- Holds the magnets of an outrunner motor and closes their magnetic circuit from outside.
- Datum: the motor's foot, z upward on the shaft's axis.
- Magnets: 42, each about 5.6 mm wide, from z = 10 to 26. Their outer faces lie on 97.94 mm. Take 0.8 T at their faces.
- Bell: a spigot of 97.94 mm from z = 26.3 to 32, below a shoulder of 101 mm outside diameter. Both joints are bonded.
- Room: a fixed cover stands at radius 55 up to z = 11.
- The ring centres the magnets round the stator, with a 0.5 mm air gap.
- It turns at up to 4,200 rpm and passes 8 N m.
- Rain and dust reach it. 360 a year.

The ring must carry flux between neighbouring magnets, so it has to be magnetic; aluminium would not do. Mild steel S235 is the plain choice.

Half of each magnet's flux turns each way into the ring. Over a 1.5 mm wall that is 2.8 × 0.8 / 1.5 = 1.5 T, still below saturation. The outside is then 101 mm, flush with the bell, and clears the cover by 4.5 mm.

It is a plain turned ring, 22 mm long, which covers the magnets and the spigot in one bore. Turned in one setting, that 98 mm H8 bore keeps magnets and bell on one axis and leaves 0.03 mm a side for adhesive. At 8 N m the spigot's bond sees only about 0.1 MPa. A 0.3 mm chamfer at the top leads the spigot in.

Steel rusts outdoors, so the ring is painted, with the bonded bore masked.

The model, in FreeCAD:

```python
"""Rotor ring."""

import FreeCAD as App
import Part
from FreeCAD import Vector

BELL_D, RING_BORE, RING_Z, RING_H = 101, 98, 10, 22
RING_TOP = RING_Z + RING_H
RING_OUT = [(BELL_D / 2, RING_Z), (BELL_D / 2, RING_TOP)]
RING_IN = [(RING_BORE / 2, RING_Z), (RING_BORE / 2, RING_TOP - 0.3), (RING_BORE / 2 + 0.3, RING_TOP)]


def half_section(outside, inside):
    """Half the section of a turned piece, from its (radius, length) points."""
    points = [Vector(r, 0, z) for r, z in [*outside, *reversed(inside)]]
    return Part.Face(Part.makePolygon([*points, points[0]]))


ring = half_section(RING_OUT, RING_IN).revolve(Vector(0, 0, 0), Vector(0, 0, 1), 360)

result = ring
Part.show(result)
```
